Please design the floor of the two fibre ports on a plug-in module; it also carries the latch. Datum: front face, centreline, module underside.

- Housing: meets it from above at z = 1.5, with a 1.4 stud at y = 3.6.
- Handle: 0.9 wire turning about y = 0.95, z = 0.45. Its bar, 1.97 from that axis, must stop after 90 degrees with its centre at y = 1.95, z = -1.25.
- Latch rocker: 6.0 wide, with 1.8 pins at y = 4.6, z = -0.6 reaching x = ±4.4. They pull rearwards with 90 N. Its arm, 5.9 wide, narrows from y = 9.7 to 1.2 at y = 11.2, and moves up through this part.
- Cage: its mouth stops the module at y = 7.5. Its sprung tongue, up to 5.1 wide, must not follow the latch post (2.65 wide, face at y = 10) inwards.
- Optics: 3.0 necks at x = ±3.125, z = 3.845, behind y = 13, to be held up in the housing's seats.

Yearly need: 500,000.

Bearings, stops and a thin floor in one piece point to die-cast zinc, nickel plated. Both bearings are cast open underneath, so they need no slides; wire and rocker drop in, and prongs are then staked half shut over them.

The rocker's pins sit in two cheeks, each 1.35 thick. At 90 N the seats carry 90 / (2 x 1.25 x 1.8) = 20 MPa. The same cheeks do two more jobs: their rear faces stop on the cage's mouth at y = 7.5, and their front faces at y = 2.4 stop the handle's bar, so a hard push ends in zinc.

The wire turns in a hanger 2.4 wide, ahead of the cheeks. Above the rocker a 6.3 channel leaves a floor of 0.65.

The hatch for the arm tapers with it. From about 0.3 behind the post's face, a 5.1 tongue therefore rests on the belly at both sides. Two saddles, 1.2 long, close the seats round the optics' necks.

CAD program (CadQuery, mm):

```python
"""Nose base. Die-cast floor of the ports. It carries bail and latch, and shuts the optics into their seats."""

import cadquery as cq

LENGTH = 55
WIDTH = 13.5
STOP_Y = LENGTH - 47.5
POST_Y = LENGTH - 45
POST_W = 2.65
PORT, PORT_PITCH, FLOOR_Z = 4.69, 6.25, 1.5
AXIS_Z, PORT_X = FLOOR_Z + PORT / 2, (-PORT_PITCH / 2, PORT_PITCH / 2)
SHEET = 0.2
PLAY = 0.1
FIT = 0.05
FLANK = WIDTH / 2 - SHEET
DRAFT = 1
CORE_DRAFT = 1.5
EDGE_R = 0.3
BAND_Y = 1.2
RAIL_X = 5.6
ROOM_W = 11.9
TOE_W = 0.6
TOE_L = 0.65
TOE_Z = 1.35
TENON_END = 5
TENON_Z = 2.5
STUD_Y = 3.6
STUD_D = 1.4
STUD_HEAD = 2
SEAT_Y, SEAT_L, NECK_D, RIM_Z = 13, 1.2, 3, SHEET + FIT
WIRE = 0.9
BAIL_Z = -0.55
HINGE_Y = 0.95
HINGE_Z = 0.45
CRANK_Z = HINGE_Z - BAIL_Z
LINTEL_Z, LEG_X, LEG_Z, LEG_CHAMFER = 0.6, 4.5, -0.6, 0.5
CHANNEL_W, CHANNEL_Y, CHANNEL_Z, HATCH_Y, BASE_END = 6.3, 0.25, 0.85, 6.35, 16
HANGER_W, HANGER_L, HANGER_Z, PRONG_W = 2.4, 2.3, -0.4, 0.65
CHEEK_Y, CHEEK_Z = HINGE_Y + CRANK_Z + WIRE / 2, -2
PIVOT_Y, PIVOT_Z, PIN_D = 4.6, -0.6, 1.8
ARM_W = 5.9
TAPER_Y = 9.7
ARM_END = 11.2
RIB_W = 1.2
RIB_Y = 5.4
SHELL_R = 0.6
WING_END = 13.4
COVER_Y = 13.6


def pad(x, y, z, draft=0, both=False):
    """A block over the spans x (or a width) and y at z[0] that tapers toward z[1]. both adds its mirror image."""
    x = x if isinstance(x, tuple) else (-x / 2, x / 2)
    up = 1 if z[1] > z[0] else -1
    plane = cq.Plane(origin=(0, sum(y) / 2, z[0]), xDir=(1, 0, 0), normal=(0, 0, up))
    return (
        cq.Workplane(plane)
        .pushPoints([(side * sum(x) / 2, 0) for side in (1, -1)[:1 + both]])
        .rect(x[1] - x[0], y[1] - y[0])
        .extrude(abs(z[1] - z[0]), taper=draft)
    )


def profile(points, width):
    """A side view of (y, z) corners, extruded to a width about the middle."""
    return cq.Workplane("YZ").polyline(points).close().extrude(width / 2, both=True)


def stud():
    """The body's stud as staked, which fills a countersunk hole in the nose base"""
    head = (STUD_HEAD - STUD_D) / 2
    return (
        cq.Workplane("XZ", origin=(0, STUD_Y, CHANNEL_Z))
        .polyline([
            (0, 0),
            (STUD_HEAD / 2, 0),
            (STUD_D / 2, head),
            (STUD_D / 2, FLOOR_Z - CHANNEL_Z),
            (0, FLOOR_Z - CHANNEL_Z),
        ])
        .close()
        .revolve(360, (0, 0, 0), (0, 1, 0))
    )


def cross_pin(y, z, d, length):
    return cq.Workplane("YZ", origin=(0, y, z)).circle(d / 2).extrude(length / 2, both=True)


def cradle(body, y, z, d, x, bottom, staked):
    """A bearing over the span x and its mirror image: cast open underneath, with two prongs that are staked half shut"""
    mouth, length = d / 2 if staked else d, 2 * x[1] + HANGER_W
    body = body.cut(cross_pin(y, z, d, length))
    body = body.cut(pad(length, (y - mouth / 2, y + mouth / 2), (z, bottom)))
    if not staked:
        for edge in (y - d / 2 - PRONG_W, y + d / 2):
            tip = bottom - d / 4 * (z - d / 3 - bottom) / PRONG_W
            body = body.union(pad(x, (edge, edge + PRONG_W), (bottom, tip), both=True))
    return body


staked = True

parting = FLOOR_Z - EDGE_R
base = pad(2 * FLANK, (BAND_Y - PLAY, WING_END), (FLOOR_Z, LINTEL_Z))
base = base.faces("<Z").edges("|Y").fillet(SHELL_R)

band = pad(WIDTH - FIT, (0, BAND_Y), (FLOOR_Z, LEG_Z))
band = band.faces("<Z").edges("|Y").fillet(0.5)
band = band.faces(">Z").edges("<Y").fillet(EDGE_R)
band = band.cut(pad(2 * LEG_X, (-1, CHEEK_Y), (LEG_Z, LINTEL_Z), CORE_DRAFT))
band = band.cut(profile([(0, LEG_Z), (0, LEG_Z + LEG_CHAMFER), (LEG_CHAMFER, LEG_Z)], WIDTH))
base = base.union(band)

base = base.cut(pad(TOE_W + 2 * PLAY, (-1, TOE_L + PLAY), (TOE_Z - FIT, FLOOR_Z)))
base = base.union(
    pad((PORT_X[1] + PORT / 2 + FIT, FLANK - FIT), (TOE_L + PLAY, TENON_END - PLAY), (FLOOR_Z, TENON_Z - PLAY), CORE_DRAFT, both=True)
)

# Belly, and two cheeks: their rear faces stop on the cage's mouth, their front faces stop the open bail
base = base.union(pad(2 * RAIL_X, (STOP_Y - PLAY, COVER_Y - PLAY), (LINTEL_Z, 0), CORE_DRAFT))
base = base.union(pad((CHANNEL_W / 2, LEG_X), (CHEEK_Y, STOP_Y), (LINTEL_Z, CHEEK_Z), DRAFT, both=True))

# Channel for the actuator and slot for its rib
base = base.cut(pad(CHANNEL_W, (CHANNEL_Y, STOP_Y + PLAY), (0, CHANNEL_Z)))
base = base.cut(pad(RIB_W + 4 * PLAY, (RIB_Y, STOP_Y), (0, FLOOR_Z), CORE_DRAFT))

# The hatch follows the arm's taper: the belly on both sides of the post holds the SFP cage's tongue down while the post withdraws
half = [
    (ARM_W / 2 + 2 * PLAY, HATCH_Y),
    (ARM_W / 2 + 2 * PLAY, TAPER_Y + 2 * PLAY),
    (RIB_W / 2 + 2 * PLAY, ARM_END + 2 * PLAY),
]
hatch = (
    cq.Workplane("XY")
    .polyline(half + [(-x, y) for x, y in reversed(half)])
    .close()
    .extrude(FLOOR_Z, taper=CORE_DRAFT)
)
base = base.cut(hatch)
base = base.cut(pad(POST_W + 4 * PLAY, (POST_Y, SEAT_Y), (0, FLOOR_Z), CORE_DRAFT))
base = base.cut(stud())

# Hanger for the bail's hinge
front, rear = HINGE_Y - HANGER_L / 2, HINGE_Y + HANGER_L / 2
base = base.union(
    profile([(0, CHANNEL_Z), (0, LINTEL_Z), (front, HINGE_Z), (front, HANGER_Z), (rear, HANGER_Z), (rear, CHANNEL_Z)], HANGER_W)
)

# Shelf over the cover, saddles under the optics
base = base.union(pad(ROOM_W - 3 * PLAY, (SEAT_Y, BASE_END), (parting, RIM_Z), CORE_DRAFT))
base = base.union(pad(ROOM_W - 3 * PLAY, (SEAT_Y, SEAT_Y + SEAT_L), (parting, AXIS_Z - FIT), CORE_DRAFT))
necks = (
    cq.Workplane("XZ", origin=(0, SEAT_Y, AXIS_Z))
    .pushPoints([(x, 0) for x in PORT_X])
    .circle((NECK_D + FIT) / 2)
    .extrude(2 * SEAT_L, both=True)
)
base = base.cut(necks)

# The latch spring keeps the hinge at the top of its bearing and the actuator's pins at the bottom of theirs
base = cradle(base, HINGE_Y, HINGE_Z - FIT, WIRE + PLAY, (0, HANGER_W / 2), HANGER_Z, staked)
base = cradle(base, PIVOT_Y, PIVOT_Z + FIT, PIN_D + PLAY, (CHANNEL_W / 2 + FIT, LEG_X - FIT), CHEEK_Z, staked)

result = base
```
